Threaded backing inside each end of a rack power strip's sheet case; the rack brackets pull on it.
- Datum: the case's front face, its end face and mid-height.
- The case sheet is 1.2 thick, with an inside fold radius of 1 between face and end. The end flap stops at depth 52.6. The piece goes in from behind, through an opening 38.4 high.
- Two M3 countersunk screws come through the face, 6.5 in from the end, at 11.25 above and below the middle. Their heads end level with the inside of the sheet.
- Four M4 bracket screws come through the end at 12.7 above and below the middle, depths 21 and 46.4.
- Worst load: 145 N toward the aisle, from a tug on the supply cord.
- One shape must serve both ends. 40,000 a year.

Threads are the point of this piece. In plain 1.2 mm sheet an M4 screw would find 1.7 turns, so the collars are drawn 1.3 mm further and tapped through 2.5 mm, for 3.6 turns. The M3 collars are 2.3 mm through.

It is an angle in 1.2 mm mild steel. The leg is 38 mm high, to pass the 38.4 mm opening, and lies flat against the end flap down to its edge, doubling it where the bracket pulls: 145 N over four screws is 36 N each. Two rounded feet, 9.6 mm wide, turn in behind the face. The fold's outer radius is 1.8 mm, more than the case's inner 1 mm, so the plate seats on both walls without riding on the corner.

Each foot's collar has a slightly flared mouth to clear the screw head. The plate is symmetrical about mid-height, so it turns over for the other end. A progressive die makes it, collars and taps included; zinc plating follows.

CAD program (FreeCAD, mm):

```python
"""End plate. Backs the end flap; its tapped collars take the face's and the rack bracket's screws

Origin at mid-height, 1.2 inside the case's front face and end face; x runs inward from the end, z toward the aisle.
"""

import math

import FreeCAD as App
import Part
from FreeCAD import Vector

HEIGHT = 43.6
SHEET = 1.2
GAP = 0.4
SEAM = 53
FACE_SCREW_IN, FACE_SCREW_PITCH = 6.5, 22.5
RACK_HOLE_PITCH = 25.4
RACK_HOLE_DEPTH = 21
RACK_HOLES = [(y * RACK_HOLE_PITCH / 2, RACK_HOLE_DEPTH + k * RACK_HOLE_PITCH) for y in (-1, 1) for k in (0, 1)]
PLATE_H, PLATE_DEPTH, PLATE_BEND_R, FOOT_W, PLATE_R = 38, SEAM - GAP, 0.6, 9.6, 2  # end plate
CASE_SCREW = (3, 0.5, 5.5, 90, 1.2, 5)  # the undercut head ends inside the sheet
FOOT_THREAD, BRACKET_THREAD = (3, 1.1), (4, 1.3)  # tapped collars of the end plate: thread, height
DRAW_IN = 0.25  # the drawn mouth of a foot's collar clears the screw's head
FOOT_X = FACE_SCREW_IN - SHEET
FOOT_END = FOOT_X + FOOT_W / 2
FOLD_END = FOOT_X + FOOT_W  # the fold starts longer than the feet cut from it
PLATE_LINE = [
    (0, 0),
    (FOLD_END, 0),
    (FOLD_END, -SHEET),
    (SHEET, -SHEET),
    (SHEET, SHEET - PLATE_DEPTH),
    (0, SHEET - PLATE_DEPTH),
]

feet = [(FOOT_X, y * FACE_SCREW_PITCH / 2) for y in (-1, 1)]
on_leg = [(y, SHEET - depth) for y, depth in RACK_HOLES]


def edges_at(shape, *middles):
    """The edges of the shape that have their middle at one of the points"""
    return [e for e in shape.Edges if any(e.CenterOfMass.isEqual(m, 1e-4) for m in middles)]


def foot_outline(y):
    """A foot seen from the front, round at its end and running out past the fold"""
    r = FOOT_W / 2
    a, b = Vector(-FOOT_X, y - r, 0), Vector(FOOT_X, y - r, 0)
    c, d = Vector(FOOT_X, y + r, 0), Vector(-FOOT_X, y + r, 0)
    return Part.Wire([
        Part.LineSegment(a, b).toShape(),
        Part.Arc(b, Vector(FOOT_END, y, 0), c).toShape(),
        Part.LineSegment(c, d).toShape(),
        Part.LineSegment(d, a).toShape(),
    ])


# the folded sheet
points = [Vector(x, -PLATE_H / 2, z) for x, z in PLATE_LINE]
plate = Part.Face(Part.makePolygon(points + points[:1])).extrude(Vector(0, PLATE_H, 0))
plate = plate.makeFillet(PLATE_BEND_R + SHEET, edges_at(plate, Vector(0, 0, 0)))
plate = plate.makeFillet(PLATE_BEND_R, edges_at(plate, Vector(SHEET, 0, -SHEET)))
corners = [Vector(SHEET / 2, y * PLATE_H / 2, SHEET - PLATE_DEPTH) for y in (-1, 1)]
plate = plate.makeFillet(PLATE_R, edges_at(plate, *corners))

# the feet are what is left of the fold
cut_depth = SHEET + PLATE_BEND_R + SHEET
foot_slots = [Part.Face(foot_outline(y)).extrude(Vector(0, 0, -cut_depth)) for _, y in feet]
around_feet = Part.makeBox(
    2 * (FOOT_X + FOOT_W),
    HEIGHT,
    cut_depth,
    Vector(FOOT_END - (FOOT_X + FOOT_W), -HEIGHT / 2, -cut_depth),
).cut(foot_slots)
plate = plate.cut(around_feet)

# tapped collars
thread, height = FOOT_THREAD
down = Vector(0, 0, -1)
mouth_r = thread / 2 + DRAW_IN
mouth_depth = mouth_r / math.tan(math.radians(CASE_SCREW[3] / 2))
foot_collars = [Part.makeCylinder((thread + SHEET) / 2, height, Vector(x, y, -SHEET), down) for x, y in feet]
foot_holes = [Part.makeCylinder(thread / 2, SHEET + height, Vector(x, y, 0), down) for x, y in feet]
foot_mouths = [Part.makeCone(mouth_r, 0, mouth_depth, Vector(x, y, 0), down) for x, y in feet]
plate = plate.fuse(foot_collars).cut(foot_holes).cut(foot_mouths)

thread, height = BRACKET_THREAD
inward = Vector(1, 0, 0)
leg_collars = [Part.makeCylinder((thread + SHEET) / 2, height, Vector(SHEET, y, z), inward) for y, z in on_leg]
leg_holes = [Part.makeCylinder(thread / 2, SHEET + height, Vector(0, y, z), inward) for y, z in on_leg]
plate = plate.fuse(leg_collars).cut(leg_holes)

result = plate.removeSplitter()
Part.show(result)
```
